The open towel shelf of a bathroom vanity is made of slats that run from front to back. Two equal rails, front and rear, carry their ends.

1. Each rail spans 642 mm between posts 60 mm square, with its outer face 12 mm behind the posts' outer faces.
2. Seven slats, 70 mm wide and 18 mm thick, lie on its top edge at 83.5 mm pitch, the fourth at mid-length. They must be fixed to it with nothing showing on top.
3. The slats' undersides are 114 mm above the floor; keep 50 mm free above the floor for a mop.
4. The shelf carries 200 N, which may all stand at one end of the middle slat.
5. Wet towels drip on it.
6. 2,000 rails a year.

With 64 mm of height allowed, I use 44, in planed oak 25 mm thick. The slats are held by blind 6 mm pins, so the top edge has seven holes 20 mm deep, and the middle one sits where bending is greatest. There the upper 20 mm is only 19 mm wide. The worst load still gives just 200 x 642 / 4 = 32,100 Nmm, or about 5 MPa at that section.

Two 8 mm dowels go into each end, 18 mm apart and centred on the height. Because they are symmetrical, and the pin holes run down the middle of the thickness, the rail has no left or right and the same piece serves front and rear. Sawing to length and one boring jig make it. The long edges are rounded to 1 mm.

CAD program (CadQuery, mm):

```python
"""Long shelf rail."""

import cadquery as cq

WIDTH = 762
POST = 60
LONG = WIDTH - 2 * POST
RAIL_R = 1
RAIL_T = 25
SHELF_RAIL_H = 44
SLATS = 7
SLAT_PITCH = 83.5
SLAT_XS = [(k - (SLATS - 1) / 2) * SLAT_PITCH for k in range(SLATS)]
DOWEL_D, DOWEL_L, DOWEL_PITCH = 8, 40, 18
DOWEL_DEEP = DOWEL_L / 2 + 1
SHELF_DOWELS = [(RAIL_T / 2, (SHELF_RAIL_H + s * DOWEL_PITCH) / 2) for s in (-1, 1)]
PIN_D = 6
PIN_IN_RAIL = 20


def rail(length, width, height, dowels):
    """Along x, with its outer face on y = 0 and its underside on z = 0."""
    body = (
        cq.Workplane("XY")
        .box(length, width, height, centered=(True, False, False))
        .edges("|X")
        .fillet(RAIL_R)
    )
    for x in (-length / 2, length / 2):
        holes = (
            cq.Workplane("YZ", origin=(x, 0, 0))
            .pushPoints(dowels)
            .circle(DOWEL_D / 2)
            .extrude(DOWEL_DEEP, both=True)
        )
        body = body.cut(holes)
    return body


length = LONG
pins = SLAT_XS

result = (
    rail(length, RAIL_T, SHELF_RAIL_H, SHELF_DOWELS)
    .copyWorkplane(cq.Workplane("XY", origin=(0, RAIL_T / 2, SHELF_RAIL_H)))
    .pushPoints([(x, 0) for x in pins])
    .hole(PIN_D, PIN_IN_RAIL)
)
```
